Visitors turn a desk-top display engine with this part, between finger and thumb. Datum: the crank axis, at the shoulder of the drive shaft.

- Shaft end: 4.7 mm across, standing 5 mm out from a 5.8 mm shoulder, with a 2 mm cross hole halfway along it.
- A hardened dowel, 2 by 16 mm, is supplied for that hole.
- Turning torque 0.05 N m, both ways; about 2 N at the fingers is comfortable.
- Knock of 30 N at the middle of the grip, either along the shaft or in towards it.
- The counter lies 42 mm below the axis; the whole must stay within 32 mm of the axis and 30 mm of the shoulder.
- Indoor use; 20 needed a year.

A comfortable 2 N at 0.05 N m asks for a radius of about 25 mm. The peg stands at 23.5 mm, and the handle's tip then sweeps 27.75 mm.

It is printed in PLA on its edge, so arm and peg both bend along their layers. The peg is 4 mm thick and 13 mm long. A sideways knock gives 30 × 5.3 / 6.28 = 25 MPa just above its 1.2 mm root blend, against some 45 MPa.

The shaft's seat goes right through the 5 mm arm and leaves 1.9 mm of wall a side. That is thin for a 705 N mm knock, so the dowel does the work. It enters from the butt, passes through the shaft and runs 11 mm on into the arm. Its hole is blind: the dowel bottoms there, with its outer end 1.9 mm inside the butt, and glue only has to keep it in.

The part in OpenSCAD (millimetres):

```openscad
// Handle. The hand crank: the shaft's axis is Z, and the peg stands up from the outer face.

$fn = 96;
eps = 0.01;

SEAT_GAP = 0.05;  // round metal that is glued into a drilled or reamed hole
LEAD_IN = 0.3;
HANDLE_R = 23.5;
HANDLE_W = 8.5;
HANDLE_T = 5;
HANDLE_CORNER = 3.5;
PEG_D = 4;
PEG_L = 13;
PEG_ROUND = 0.6;
PEG_BLEND = 1.2;
SHAFT_END_D = 4.7;
CROSS_PIN_D = 2;  // ISO 8734 dowel, H7/m6 through the drive shaft and on along the handle's arm
CROSS_PIN_L = 16;
DRILL_POINT = 118;
HANDLE_SEAT_D = SHAFT_END_D + SEAT_GAP;
CROSS_PIN_Z = HANDLE_T / 2;
CROSS_HOLE_D = CROSS_PIN_D + SEAT_GAP;
CROSS_HOLE_L = (HANDLE_W - SHAFT_END_D) / 2 + CROSS_PIN_L;  // in the handle, from its butt

half = HANDLE_W / 2;

// What a drill takes away, from Z = 0 up to that depth and on to its point.
module drilling(diameter, depth) {
    r = diameter / 2;
    rotate_extrude()
        polygon([[0, -eps], [r, -eps], [r, depth], [0, depth + r / tan(DRILL_POINT / 2)]]);
}

// The 45 degree countersink at the mouth of a hole that goes up from Z = 0.
module lead_in(diameter) {
    translate([0, 0, -eps])
        cylinder(h = LEAD_IN + 2 * eps, r1 = diameter / 2 + LEAD_IN + eps, r2 = diameter / 2 - eps);
}

module outline(inset = 0) {
    hull() {
        for (side = [-1, 1])
            translate([HANDLE_CORNER - half, side * (half - HANDLE_CORNER)])
                circle(HANDLE_CORNER - inset);
        translate([HANDLE_R, 0])
            circle(half - inset);
    }
}

module arm() {
    hull() {
        linear_extrude(HANDLE_T)
            outline(LEAD_IN);
        translate([0, 0, LEAD_IN])
            linear_extrude(HANDLE_T - 2 * LEAD_IN)
                outline();
    }
}

// Peg, with a blend at its root
module peg() {
    r = PEG_D / 2;
    rotate_extrude()
        polygon(concat(
            [[0, -1], [r + PEG_BLEND, -1]],
            [for (i = [0:24]) let (a = 270 - i * 90 / 24)
                [r + PEG_BLEND + PEG_BLEND * cos(a), PEG_BLEND + PEG_BLEND * sin(a)]],
            [for (i = [0:24]) let (a = i * 90 / 24)
                [r - PEG_ROUND + PEG_ROUND * cos(a), PEG_L - PEG_ROUND + PEG_ROUND * sin(a)]],
            [[0, PEG_L]]
        ));
}

difference() {
    union() {
        arm();
        translate([HANDLE_R, 0, HANDLE_T])
            peg();
    }
    // Seat for the shaft's thin end, and the hole for the cross pin, which carries torque and knocks far into the arm
    translate([0, 0, -eps])
        cylinder(h = HANDLE_T + 2 * eps, d = HANDLE_SEAT_D);
    lead_in(HANDLE_SEAT_D);
    translate([-half, 0, CROSS_PIN_Z])
        rotate([0, 90, 0]) {
            drilling(CROSS_HOLE_D, CROSS_HOLE_L);
            lead_in(CROSS_HOLE_D);
        }
}
```
